- Carries a servo motor's rotor and is its output. Torque 7.91 N m, up to 5000 rpm.
- Datum: axis and mounting face, z rearward.
- Output: 16 mm, +0.008/−0.003, plain, from z −40, with an M5 hole.
- Lip seal for a 17 mm shaft, between z −2.7 and 5.2.
- Bearings: 17 × 40 × 12 at z 9.5 to 21.5, fitted from the front end; 15 × 35 × 11 at z 96 to 107, from the rear.
- Rotor cores: 21 mm bore, z 28.1 to 88.9, pushed on from the rear.
- Encoder: male taper 1 in 10, 9.25 mm at z 113, seated 8.5 mm deep; its M4 screw reaches z 97.
- Load: 680 N across at z −20, and 250 N rearward.
- Room: 34 mm diameter at z 21.5 to 24.
- Number: 10,000 a year.

Every neighbour slides on from one end or the other, so the diameters climb from both ends to a 24 mm collar that stops the cores. The shaft is turned from C45 bar and ground between centres, and the encoder's taper is ground true to the rear journal.

The bearings' centres are 86 mm apart, and the load hangs 35.5 mm in front. The weakest place is the 16.5 mm grinding relief under the front bearing's rear edge: 22.9 N m there gives 52 MPa, well within C45.

The front journal is 17.011 mm and the rear one 15.005 mm, both press fits. Shoulders of 22 and 20 mm back the inner rings. The seal's land is 16.95 mm, so the front bearing passes over it. The cores' seat is 21.04 mm, for a tight press.

The seal's land is induction-hardened to at least 55 HRC from z −2.7 to 5.2. At 5000 rpm the lip rubs at 4.4 m/s, which calls for about 55 HRC; plain C45 bar is far below that, and the lip would wear a groove and leak. The land is hardened after turning and before any journal is ground, so that grinding takes out the distortion. It is then plunge-ground to its 16.95 mm, which leaves no spiral marks to pump oil past the lip, and at least 0.3 mm of hard depth remains.

At the bottom of the taper 2 mm stays clear for the grinding wheel. The M4 thread goes on to z 95.5, past the screw's tip.

The model, in FreeCAD:

```python
"""Shaft."""

import math
import FreeCAD as App
import Part
from FreeCAD import Vector

PITCH = {3: 0.5, 4: 0.7, 5: 0.8}
DRILL_POINT = 140
LEAD_IN = 0.5
PILOT_H = 2.7
FRONT_BEARING, FRONT_BEARING_AT = (17, 40, 12, 6.75), 9.5  # 6203: bore, outside, width, ball
SHEET_T = 0.5
SHEETS = 102
STATOR_AT = 33
STACK_L = SHEETS * SHEET_T
SHAFT_END_D, SHAFT_END_L, SHAFT_CHAMFER, END_THREAD = 16, 40, 1, 12.5  # plain end with an M5 hole
SEAL_LAND_D = 16.95  # induction-hardened to at least 55 HRC, then plunge-ground
FRONT_FIT, REAR_FIT = 0.011, 0.005  # the middles of m5 and k5; bearings with C3 clearance
FRONT_SHOULDER_D, COLLAR_D, COLLAR_L, REAR_SHOULDER_D = 22, 24, 3, 20
RELIEF_W, RELIEF_DEPTH = 1.5, 0.25
ROWS = 2
MAGNET_L = 25.4
ROTOR_AT = STATOR_AT + (STACK_L - ROWS * MAGNET_L) / 2
RIM_L = 5
CORE_AT = ROTOR_AT - RIM_L
CORE_BORE = 21
CORE_SEAT_D = CORE_BORE + 0.04
REAR_BEARING, REAR_BEARING_AT = (15, 35, 11, 6), 96  # 6202
SHAFT_TAIL, TAIL_D = 113, 14.8
TAPER_D, TAPER, TAPER_L, TAPER_THREAD = 9.25, 0.1, 8.5, 17.5  # the encoder's 1 in 10 taper, ground
TAPER_END_D = TAPER_D - TAPER * TAPER_L
TAPER_RUN_OUT, TAIL_CENTRE_D = 2, 10.4  # room for the wheel and the encoder's tip; a 60 degree centre guards the mouth


def tan(degrees):
    return math.tan(math.radians(degrees))


def profile(corners):
    """The half section (radius, z) of a round body."""
    points = [Vector(r, 0, z) for r, z in corners]
    return Part.Face(Part.makePolygon(points + points[:1]))


def revolve(face):
    return face.revolve(Vector(0, 0, 0), Vector(0, 0, 1), 360)


def drill_depth(size, thread):
    return thread + 2.5 * PITCH[size]


def tapped(size, thread):
    """A blind tapped hole that runs from z = 0 toward -z, with its tap drill and point."""
    core, depth = (size - PITCH[size]) / 2, drill_depth(size, thread)
    return revolve(profile([(0, 0), (size / 2, 0), (size / 2, -thread), (core, -thread), (core, -depth), (0, -depth - core / tan(DRILL_POINT / 2))]))


FRONT_BEARING_END = FRONT_BEARING_AT + FRONT_BEARING[2]
REAR_BEARING_END = REAR_BEARING_AT + REAR_BEARING[2]
CORE_L = MAGNET_L + RIM_L
JOURNALS = {"end": (SHAFT_END_D, -SHAFT_END_L, -PILOT_H), "land": (SEAL_LAND_D, -PILOT_H, FRONT_BEARING_AT - 1), "front": (FRONT_BEARING[0] + FRONT_FIT, FRONT_BEARING_AT - 1, FRONT_BEARING_END),
            "core": (CORE_SEAT_D, CORE_AT, CORE_AT + ROWS * CORE_L + 1), "rear": (REAR_BEARING[0] + REAR_FIT, REAR_BEARING_AT, REAR_BEARING_END + 1)}  # ground: diameter, from, to
RELIEFS = [(FRONT_BEARING[0], FRONT_BEARING_END - RELIEF_W), (CORE_SEAT_D, CORE_AT), (REAR_BEARING[0], REAR_BEARING_AT)]  # diameter beside it, from
END_CENTRE_D = 6.6


def shaft_front_profile(stock=0):
    """From the shaft end to the collar; stock is left on the journals for grinding."""
    end, land, seat = (JOURNALS[name][0] / 2 + stock for name in ("end", "land", "front"))
    shoulder, collar = FRONT_SHOULDER_D / 2, COLLAR_D / 2
    return [(end - SHAFT_CHAMFER, -SHAFT_END_L), (end, SHAFT_CHAMFER - SHAFT_END_L), (end, -PILOT_H - 0.45), (land, -PILOT_H), (land, JOURNALS["land"][2] - LEAD_IN), (seat, JOURNALS["land"][2]),
            (seat, FRONT_BEARING_END), (shoulder, FRONT_BEARING_END), (shoulder, CORE_AT - COLLAR_L - 1), (collar, CORE_AT - COLLAR_L), (collar, CORE_AT)]


def shaft_rear_profile(stock=0):
    """From the tail to the collar."""
    seat, core = (JOURNALS[name][0] / 2 + stock for name in ("rear", "core"))
    tail, shoulder = TAIL_D / 2, REAR_SHOULDER_D / 2
    return [(tail - LEAD_IN, SHAFT_TAIL), (tail, SHAFT_TAIL - LEAD_IN), (tail, JOURNALS["rear"][2] + 1), (seat, JOURNALS["rear"][2]), (seat, REAR_BEARING_AT), (shoulder, REAR_BEARING_AT),
            (shoulder, JOURNALS["core"][2] + 2), (core, JOURNALS["core"][2]), (core, CORE_AT), (COLLAR_D / 2, CORE_AT)]


def taper_profile():
    """The encoder's seat, from the tail to where it runs out."""
    centre = (TAIL_CENTRE_D - TAPER_D) / (2 * tan(30) - TAPER)
    return [(TAIL_CENTRE_D / 2, SHAFT_TAIL), ((TAPER_D - TAPER * centre) / 2, SHAFT_TAIL - centre), (TAPER_END_D / 2, SHAFT_TAIL - TAPER_L)]


tip, taper_floor = -SHAFT_END_L, SHAFT_TAIL - TAPER_L - TAPER_RUN_OUT
shaft = revolve(profile([(0, tip), *shaft_front_profile(), *shaft_rear_profile()[-2::-1], (0, SHAFT_TAIL)]))
for diameter, start in RELIEFS:
    floor = diameter / 2 - RELIEF_DEPTH
    shaft = shaft.cut(revolve(profile([(floor, start), (COLLAR_D, start), (COLLAR_D, start + RELIEF_W), (floor, start + RELIEF_W)])))
end_hole = tapped(5, END_THREAD).rotated(Vector(0, 0, 0), Vector(1, 0, 0), 180)
shaft = shaft.cut(end_hole.translated(Vector(0, 0, tip)))
shaft = shaft.cut(revolve(profile([(0, tip), (END_CENTRE_D / 2, tip), (0, tip + END_CENTRE_D / 2 / tan(30))])))  # a 60 degree centre in the thread's mouth
shaft = shaft.cut(revolve(profile([(0, SHAFT_TAIL), *taper_profile(), (TAPER_END_D / 2, taper_floor), (0, taper_floor)])))
shaft = shaft.cut(tapped(4, TAPER_THREAD).translated(Vector(0, 0, SHAFT_TAIL)))

result = shaft.removeSplitter()
Part.show(result)
```
